A saw's welded cabinet needs its end wall on the outfeed side. 600 a year, indoors, in wood dust. Heights are from the floor, widths from the cabinet's middle.

- The wall stands on a 2.5 mm plinth foot and spans 660 mm (±330).
- Flat front and back walls end 33 mm in from its outer face.
- From -77 to +330 a 6 mm rail lies on it, top at 780. From -330 to -77 the cabinet is stepped down for a slider, and a 6 mm ledge from -330 to -185 has its top at 690.
- Dust leaves at -70, height 175, between a 101.6 mm tube outside and a 76.2 x 1.5 mm tube inside, both welded on.
- A swing arm hangs on four M10 bolts at -286 and -258, heights 186.5 and 430.5. It loads each pair with up to 2.8 kN, of which 1.4 kN acts sideways, 74 mm out from the wall. A 6 mm plate inside, 100 mm wide and from height 130 to 480, spreads this. Over the same height a 3 mm brace, welded to this wall at -209 and to the front wall 72 mm in from this wall's outer face, closes the corner behind the plate into a three-sided post.

The wall joins welded neighbours on every side, so it is mild steel S235, laser-cut from 2.5 mm sheet and folded, then coated with the cabinet.

Both upright edges fold inwards by 33 mm. This stiffens them and puts the seams on the flat front and back, where the neighbouring sheets simply butt. The top edge lies at 774 mm and drops to 684 mm beyond -77, so that the 6 mm rail and ledge finish at their heights.

The dust hole is 73.2 mm, the bore of the smaller tube. That leaves a ring of wall under the ends of both tubes to weld to, and no step in the inner tube's bore. The four 11 mm holes give the M10 bolts 1 mm of play to line up the two arm blocks. The sheet does not carry the 2.8 kN alone: the inner plate spreads it. The plate would not be enough by itself. The sideways 1.4 kN, 74 mm out, twists each pair of bolts with 104 Nm, and on half the plate's height, 175 mm, that is about 570 MPa in the 2.5 mm sheet if it all crosses one edge of the plate, and still about 285 if both edges share it, where S235 yields at 235. The brace ties this wall to the front wall at -209, 13 mm beyond the plate's edge and 121 mm from the folded corner. Over those 121 mm the twist loads the brace with 0.86 kN, and the straight pull of 2.4 kN that comes with it adds 1.16 kN. Together, 2.02 kN at 13 mm, they bend the sheet at the plate's edge with 26 Nm, about 145 MPa. So with both welded in, 2.5 mm is enough for the rest of the wall.

The part in OpenSCAD (millimetres):

```openscad
// Outfeed wall.

$fn = 96;

CAB_X = 296;  // half length
CAB_Y = 330;  // half width
CAB_T = 2.5;  // sheet
CAB_SEAM = 263;  // where the end walls' returns meet front and back
LEDGE_Z = 690;
PLATE_T = 6;
CAB_TOP = 780;
CAB_STEP_Y = -77;
PORT_AT = [-70, 175];
SPOUT_D = 76.2;
SPOUT_T = 1.5;
ARM_PIVOT = [-370, -272];
ARM_Z = [201, 416];
BLOCK_H = 25;
ARM_WASHER_T = 2;
PIVOT_BLOCKS = [ARM_Z[0] - ARM_WASHER_T - BLOCK_H, ARM_Z[1] + ARM_WASHER_T];  // their undersides
PIVOT_BOLTS = [for (z = PIVOT_BLOCKS, i = [-1, 1]) [ARM_PIVOT[1] + i * 14, z + BLOCK_H / 2]];
eps = 0.01;

// Area inside the wall's bends, set in from the cabinet's outside, up to x = end.
module outline(inset, radius, end) {
    half = CAB_Y - inset;
    hull() {
        for (side = [-1, 1])
            translate([-CAB_X + inset + radius, side * (half - radius)])
                circle(radius);
        translate([end - 1, -half])
            square([1, 2 * half]);
    }
}

// Sheet with a return at each side and an inside radius of one thickness.
module folded() {
    translate([0, 0, CAB_T])
        linear_extrude(CAB_TOP - PLATE_T - CAB_T)
            difference() {
                outline(0, 2 * CAB_T, -CAB_SEAM);
                outline(CAB_T, CAB_T, -CAB_SEAM + eps);
            }
}

module end_wall() {
    difference() {
        folded();
        translate([-CAB_X - eps, -CAB_Y - eps, LEDGE_Z - PLATE_T])
            cube([CAB_X - CAB_SEAM + 2 * eps, CAB_STEP_Y + CAB_Y + eps, CAB_TOP - LEDGE_Z + PLATE_T]);
    }
}

// Holes through the sheet along x, at centres (y, z).
module holes(centres, d) {
    for (c = centres)
        translate([-CAB_X - eps, c[0], c[1]])
            rotate([90, 0, 90])
                cylinder(d = d, h = 5 + eps);
}

module outfeed_wall() {
    difference() {
        end_wall();
        holes([PORT_AT], SPOUT_D - 2 * SPOUT_T);
        holes(PIVOT_BOLTS, 11);
    }
}

outfeed_wall();
```
